- Job: the right-hand side member of a wheeled standing frame's base. It joins two castors to the cross members that carry the tilting part.
- Datum: floor and centre plane; x rearward, y outboard, z up. The rail's axis lies at z = 174 mm.
- Castor mounts enter from below at (−549, 330) and (548, 318), each with a 20 mm round spigot.
- Cross members, all welded on: 35 mm tube at (32, 265); 38 mm tube at (201, 205), where the rail must run parallel to x; 25 mm tube at (385, 262).
- A 25 mm brace rises from (−98, 319).
- Worst load: 680 N upward at the front castor, acting up to 42 mm ahead of its mount.
- Nothing may stand outboard of y = 350 mm.
- Indoors, wiped with disinfectant. 300 a year.

The mounting points lie wide at both ends and narrow at x = 201, so the rail has to crank in and out again. One bent tube does this without a joint in the most loaded stretch.

The front castor sets the section. Its load acts 493 mm ahead of the brace: 680 N × 0.493 m = 335 Nm. A 38 × 3 mm tube has a section modulus of 2,678 mm³, which gives 125 MPa, well below the yield of S235.

Both bends share a centreline radius of 114 mm, three diameters, so one die makes the whole rail. The rear bend is placed so that its innermost point meets the 38 mm cross tube, where the rail runs parallel to x.

The castor holes are 20.2 mm and pass through the lower wall only, which leaves the top closed. They are drilled in a jig after bending, so bending errors do not move the castors. Powder coating protects the outside.

The part in CadQuery (millimetres):

```python
"""Right rail. It is drawn with its axis at z = 0, which stands 174 above the floor; x and y are the frame's."""

import cadquery as cq

HEAVY_WALL = 3
RAIL_D, RAIL_BEND = 38, 114
RAIL_PATH = [(-572, 330), (-125, 330), (197, 197), (570, 325)]
BOSS_INSET = 23
BOSS_SPIGOT = 20


def inset(end, inner):
    """The point BOSS_INSET in from an end of the rail, towards its next corner."""
    end, inner = cq.Vector(*end), cq.Vector(*inner)
    return end + (inner - end).normalized() * BOSS_INSET


STEMS = [inset(RAIL_PATH[0], RAIL_PATH[1]), inset(RAIL_PATH[-1], RAIL_PATH[-2])]


def bent_tube(path, d, wall, radius):
    """A tube along path, which sets off along x."""
    line = cq.Wire.makePolygon([cq.Vector(*p) for p in path]).fillet(radius)
    return (
        cq.Workplane("YZ", origin=(*path[0], 0))
        .circle(d / 2)
        .circle(d / 2 - wall)
        .sweep(line)
    )


holes = (
    cq.Workplane("XY", origin=(0, 0, -RAIL_D / 2))
    .pushPoints(STEMS)
    .circle((BOSS_SPIGOT + 0.2) / 2)
    .extrude(RAIL_D / 2)
)

result = bent_tube(RAIL_PATH, RAIL_D, HEAVY_WALL, RAIL_BEND).cut(holes)
```
